- This shaft links the two stages of a rover's wheel gearbox. It receives up to 43 N m from a large gear and passes it to the output gear, at about 170 rpm in both directions.
- Axial positions run from the inner face of the ball bearing, towards the wheel.
- Ball bearing 6002 (15 × 32 × 9): from -9 to 0.
- Large gear: bore 20, hub from 3 to 18, with a keyway for a 6 × 6 × 14 key. It must not creep either way.
- Output gear: 79 straight teeth, module 1.5, 20°, from 19 to 35. Its axis is 72 mm away.
- Closed needle cup BK1512, without an inner ring: from 37.5 to 49.5, open for 11 mm. It is lifted off with the gearbox cover.
- Grease lubrication; 80 needed a year.

At 72 mm centres, module 1.5 gives 96 teeth in all, so this shaft carries 17. That pinion is too small to bore and key, so it is cut in one piece with the shaft.

I turn it from 16MnCr5, hob the teeth, case-harden and grind. The needles run directly on the 15 mm journal, which must therefore be as hard as the teeth. Centre holes in both ends keep all seats true to each other.

The pinion is 18 mm wide, 1 mm beyond the output gear at each end. Its root is 21.75 mm across and the shaft beside it is 20, so the hob runs out freely. The pinion's end face also forms the shoulder for the large gear, and a circlip groove holds that gear's other side.

The key's flank carries 4,300 N / (2.5 × 8 mm) = 215 MPa at the peak. The journal is 10.5 mm long and stops 1 mm short of the cup's closed end. It is ground to 15 h6, 14.989 to 15.000 mm, and drawn at 14.995 mm. With the 0.02 mm that comes off the large gear's seat, it would be 14.98 mm, which is 0.009 mm below the least that h6 allows, and the needles would run too loosely.

CAD program (CadQuery, mm):

```python
"""Countershaft. z runs towards the wheel; the ball bearing's inner face, the brief's zero, lies at z = 12."""

import math
import cadquery as cq

LEAD, CENTRE_DEPTH = 0.5, 2.6  # lead-in on seats, spigots and shaft ends; centre holes
CASE_FLOOR = 12
COVER_FLOOR = 49
MODULE_2 = 1.5
PINION_2 = 17
BACKLASH = 0.06
B6002 = (15, 32, 9, 20.4)
BK1512 = (15, 21, 12)
JOURNAL_L = 10.5
NEEDLE_SLIP = 0.005  # comes off the needles' journal: the middle of h6
SLIP, TIGHT = 0.02, 0.01  # comes off a shaft or spigot that slides home; the grip of a bearing's seats (m5, M7)
KEY_6 = (6, 6, 14, 3.5)
CLIP_GROOVE_W = 1.3
COUNTER_GROOVE = 19
COUNTER_SEAT = 20
WHEEL_1_Z = 15
PINION_2_Z = 30
PINION_2_W = 18


def stepped(start, *steps):
    """Half outline (radius, z) of round steps (diameter, up to z, chamfer at its start, chamfer at its end), from z = start upward.
    A chamfer lies below the step's diameter on a shaft, and is given negative in a bore."""
    points = []
    for d, end, first, last in [(*step, 0, 0)[:4] for step in steps]:
        points += [(d / 2 - first, start), (d / 2, start + abs(first))] if first else [(d / 2, start)]
        points += [(d / 2, end - abs(last)), (d / 2 - last, end)] if last else [(d / 2, end)]
        start = end
    return points


COUNTERSHAFT = stepped(
    CASE_FLOOR - B6002[2],
    (B6002[0] + TIGHT, CASE_FLOOR, LEAD),
    (COUNTER_SEAT - SLIP, PINION_2_Z, 0.3),
    (MODULE_2 * (PINION_2 + 2), PINION_2_Z + PINION_2_W),
    (COUNTER_SEAT, COVER_FLOOR),
    (BK1512[0] - NEEDLE_SLIP, COVER_FLOOR + JOURNAL_L, 0, LEAD),
)


def between_centres(outside):
    """A shaft with a centre hole of 60 degrees in each end."""
    start, end, r = outside[0][1], outside[-1][1], CENTRE_DEPTH * math.tan(math.radians(30))
    inside = [(r, start), (0, start + CENTRE_DEPTH), (0, end - CENTRE_DEPTH), (r, end)]
    return cq.Workplane("XZ").polyline(outside + inside[::-1]).close().revolve(360, (0, 0, 0), (0, 1, 0))


def tooth_gaps(z, module, teeth, width):
    """All that lies outside an involute gear of 20 degrees with a tooth on +x."""
    pitch = module * teeth / 2
    base, root, tip = pitch * math.cos(math.radians(20)), pitch - 1.25 * module, pitch + module
    involute = lambda r: math.tan(math.acos(base / r)) - math.acos(base / r)
    half = lambda r: (math.pi * module / 2 - BACKLASH) / (2 * pitch) + involute(pitch) - involute(max(r, base))
    foot, step = max(base, root), 2 * math.pi / teeth

    def spot(r, side, n):
        angle = n * step + side * half(r)
        return (r * math.cos(angle), r * math.sin(angle))

    gaps = cq.Workplane("XY", origin=(0, 0, z)).circle(tip + module).moveTo(*spot(root, -1, 0))
    for k in range(teeth):
        if foot > root:
            gaps = gaps.lineTo(*spot(foot, -1, k))
        gaps = gaps.threePointArc(spot((foot + tip) / 2, -1, k), spot(tip, -1, k))
        gaps = gaps.threePointArc(spot(tip, 0, k), spot(tip, 1, k))
        gaps = gaps.threePointArc(spot((foot + tip) / 2, 1, k), spot(foot, 1, k))
        if foot > root:
            gaps = gaps.lineTo(*spot(root, 1, k))
        gaps = gaps.threePointArc(spot(root, 0, k + 0.5), spot(root, -1, k + 1))
    return gaps.close().extrude(width)


def shaft_keyway(d, z, key):
    """A keyway on the +x side of a shaft, from its floor outward."""
    return cq.Workplane("YZ", origin=(d / 2 - key[3], 0, z)).slot2D(key[2], key[0], 90).extrude(key[1])


def groove(z, width, d):
    """A groove in a shaft, from z upward, down to the diameter d."""
    return cq.Workplane("XY", origin=(0, 0, z)).circle(d / 2 + 5).circle(d / 2).extrude(width)


result = (
    between_centres(COUNTERSHAFT)
    .cut(groove(WHEEL_1_Z - CLIP_GROOVE_W, CLIP_GROOVE_W, COUNTER_GROOVE))
    .cut(tooth_gaps(PINION_2_Z, MODULE_2, PINION_2, PINION_2_W))
    .cut(shaft_keyway(COUNTER_SEAT, (WHEEL_1_Z + PINION_2_Z) / 2, KEY_6))
)
```
